Two round glowing eyes for a toy robot's head, both from one design. Each goes into a sleeve from inside the head, with a lamp on a board behind it.

Datum: the sleeve's inner end face and its axis.
- Bore: 17.44 mm at the end face, narrowing outward by 0.7° a side. The sleeve is 19.8 across outside.
- Keyway: 1.8 wide and 1.95 deep from the end face, reaching 11 mm from the axis.
- The face of the head crosses the axis 9.6 mm out and slopes by 21°, falling away on the side opposite the keyway. The eye should bulge from it evenly.
- The lamp board lies 2.65 mm behind the end face and must not be touched. One lead of the ear's lamp stands 0.7 mm out of it toward the eye, 8.3 mm from the axis.
- It must spread light, and a child must not be able to pull it out or push it in.
- 200,000 a year.

An eye centred on its sleeve would look lopsided, since the face slopes by 21°. I set the centre of the dome 5.6 mm off the axis, toward the keyway. Its surface then slopes about 19° where it crosses the axis, and it stands roughly 1.7 mm proud of the face there. A small key fixes the turn, so one moulding serves left and right.

Blue polycarbonate from a polished cavity is clear and tough. The eye is a hollow cap with walls of 1.3 to 1.4 mm, open at the back to let the lamp shine in. Clear all through, a wall of even thickness would show the lamp as a bright point. So the domed end of the mould's core is spark-eroded to about Ra 3 µm, and the inside of the dome comes out frosted and spreads the light; the core's sides stay smooth for release.

The body has the sleeve's own taper with about 0.1 mm of slack, which cement fills; that stops it being pushed in. A flange 19.6 across and 1.2 thick bears behind the sleeve, so it can't be pulled out even if the cement fails. The flange ends 1.4 mm from the board and 0.7 mm from the lead's end.

CAD program (CadQuery, mm):

```python
"""Eye. Z runs outward along the sleeve's axis from the back of the flange; the sleeve's end face is at Z = 1.25, and the key is on -X."""

import math
import cadquery as cq

RIB_DRAFT = 0.7
FLANGE = 1.2
EYE_Z = 22.6
EYE_D = 17
EYE_DOME_R = 17.4
EYE_DOME_AT = (-5.6, 18.7)


def tan(angle):
    return math.tan(math.radians(angle))


def rib(x0, x1, y0, y1, tip, root):
    """A rib, lug or pocket with these sizes at its tip, drafted toward its root."""
    length, width, height = x1 - x0, y1 - y0, tip - root
    spread = 2 * height * tan(RIB_DRAFT)
    return (
        cq.Workplane("XY", origin=((x0 + x1) / 2, (y0 + y1) / 2, root))
        .rect(length + spread, width + spread)
        .workplane(offset=height)
        .rect(length, width)
        .loft(ruled=True)
    )


def post(d, tip, root):
    """A round boss or cored hole of diameter d at its tip, drafted toward its root."""
    root_r = d / 2 + (tip - root) * tan(RIB_DRAFT)
    return (
        cq.Workplane("XZ")
        .polyline([(0, root), (root_r, root), (d / 2, tip), (0, tip)])
        .close()
        .revolve(360, (0, 0), (0, 1))
    )


def eye_dome(wall):
    centre = (EYE_DOME_AT[0], 0, EYE_DOME_AT[1] - EYE_Z)
    return cq.Workplane(cq.Plane(centre, (0, 0, -1), (0, 1, 0))).sphere(EYE_DOME_R - wall)


result = (
    post(EYE_D, 14, 0.5)
    .intersect(eye_dome(0))
    .union(cq.Workplane("XY").circle(EYE_D / 2 + 1.3).extrude(FLANGE))
    .union(rib(-9.6, -8, -0.7, 0.7, 2.9, 0.5))  # key
    .cut(post(EYE_D - 2.6, 14, -1).intersect(eye_dome(1.4)))  # its domed end is frosted, to spread the light
)
```
